An underwater glider carries its clients' sensors on the inside of two hatches, and each hatch needs a mounting that suits sensors not yet known. The datum is the middle of the mounting on the hatch's outer skin: x along the hatch, y across, z outward.
- The hatch is ASA, 3 mm thick, and curves both ways: radius about 127 across and 1275 along. At the datum it leans in by 11 degrees toward the tail, which lies at +x.
- Sensors are held by M5 bolts or band clamps. Up to 4 kg may hang on one mounting, with knocks of 2 g: 80 N.
- The upper hatch has M4 nuts inside, on the centre line at x = -31 and +70.
- The lower one has a sensor collar of 78 mm diameter centred at x = +127. Its lug, 18 wide, reaches forward to x = +73.
- Room: 65 to each side, and 45 below the skin. Forward of x = +9 blocks of foam narrow it to ±44 at that depth. Under the upper hatch one more block, 50 wide, lies there on the centre line, and rises to 13 below the datum.
- Seawater at 10.1 MPa; no trapped air.
- 60 a year, one design for both hatches.

Two long rails suit more sensors than any fixed pattern of feet. They are 160 long and 8 thick, and stand at y = ±34, which leaves the centre line free for nuts and collar. One cross rib at x = +45 ties them together, clear of both. The rails pass the foam block under the upper hatch with 5 mm to spare on each side, and the rib stands aft of it. Sensors on that hatch must hang aft of the block too.

Each rail has five slots at 30 mm pitch for M5 bolts or band clamps, 10 mm long in x and 5.5 mm high. They lie 20 mm below the datum, with 5 mm of material under them. The band of a common hose clip is 8 or 9 mm wide and wouldn't pass a round 5.5 mm hole. The slots' corners are nearly square, so that the band lies flat when it is drawn tight. Bolts need wide washers, 15 mm across, on both faces of the rail.

The tops follow the hatch's inner face with 0.1 mm left for glue, so the rack needs no screw through the hatch. 80 N on some 2500 mm² of bonded rail is about 0.03 MPa.

The rack is printed in ASA, the hatch's own material, standing on its flat lower face, so the curved top needs no support, and the slots' 10 mm roofs are bridged without any. It is printed solid, since hollow infill would hold air at depth.

A notch in the rib's top edge on the centre line, 10 mm wide and 5 mm deep, lets air past. A rib right up to the hatch would trap it: under the upper one, with the vehicle level, a pocket up to 14 mm deep would stay between the rails aft of the rib, about 17 cm³.

The part in CadQuery (millimetres):

```python
"""Payload rack."""

import math
import cadquery as cq

CLEARANCE = {2: 2.4, 2.5: 2.9, 3: 3.4, 4: 4.5, 5: 5.5, 6: 6.6}  # ISO 273, medium


def sin(angle):
    return math.sin(math.radians(angle))


def cos(angle):
    return math.cos(math.radians(angle))


def polar(radius, angle, about=(0, 0)):
    return about[0] + radius * cos(angle), about[1] + radius * sin(angle)


BODY_R = 150
AFT_ARC, AFT_ARC_START = 1275, 1230
HATCH_WALL = 3


def aft_body(depth):
    """The ogive behind the straight body, at a depth under the skin."""
    centre = (AFT_ARC_START, BODY_R - AFT_ARC)
    middle = polar(AFT_ARC - depth, 80, centre)
    back = polar(AFT_ARC - depth, 70, centre)
    return (
        cq.Workplane("XY")
        .moveTo(AFT_ARC_START, 0)
        .lineTo(AFT_ARC_START, BODY_R - depth)
        .threePointArc(middle, back)
        .lineTo(back[0], 0)
        .close()
        .revolve(360, (0, 0, 0), (1, 0, 0))
    )


OPTODE_X = 1480
OPTODE_LEAN = math.degrees(math.asin((OPTODE_X - AFT_ARC_START) / AFT_ARC))
OPTODE_R = BODY_R - AFT_ARC * (1 - cos(OPTODE_LEAN))
RACK_LENGTH, RACK_RAIL_Y, RACK_RAIL, RACK_DEPTH, RACK_RIB_U, RACK_SLOTS_U, RACK_SLOT_DEPTH = 160, 34, 8, 28, 45, range(-60, 61, 30), 20
RACK_SLOT, RACK_SLOT_CORNER = (10, CLEARANCE[5]), 0.5  # for an M5 bolt, or a hose clip's band, which lies flat in it
RACK_NOTCH, RACK_NOTCH_FLOOR = 10, 9  # its width, and its floor below the datum: 5 below the rib's top
BOND = 0.1  # thickness of the glue line

rail = (
    cq.Workplane("XY", origin=(0, RACK_RAIL_Y, -RACK_DEPTH))
    .box(RACK_LENGTH, RACK_RAIL, RACK_DEPTH, centered=(True, True, False))
    .edges("|Z")
    .fillet(3)
)
rib = cq.Workplane("XY", origin=(RACK_RIB_U, 0, -RACK_DEPTH)).box(
    RACK_RAIL, 2 * RACK_RAIL_Y, RACK_DEPTH, centered=(True, True, False)
)

# the inside of the skin, seen from the optode's seat
skin = (
    aft_body(HATCH_WALL + BOND)
    .translate((-OPTODE_X, 0, -OPTODE_R))
    .rotate((0, 0, 0), (0, 1, 0), -OPTODE_LEAN)
)

slot = cq.Sketch().rect(*RACK_SLOT).vertices().fillet(RACK_SLOT_CORNER)
slots = (
    cq.Workplane("XZ")
    .pushPoints([(u, -RACK_SLOT_DEPTH) for u in RACK_SLOTS_U])
    .placeSketch(slot)
    .extrude(RACK_RAIL_Y + RACK_RAIL, both=True)
)

# air passes the rib here
notch = cq.Workplane("XY", origin=(RACK_RIB_U, 0, -RACK_NOTCH_FLOOR)).box(
    RACK_RAIL + 2, RACK_NOTCH, RACK_NOTCH_FLOOR, centered=(True, True, False)
)

result = (
    rail.union(rail.translate((0, -2 * RACK_RAIL_Y, 0)))
    .union(rib)
    .intersect(skin)
    .cut(slots)
    .cut(notch)
)
```
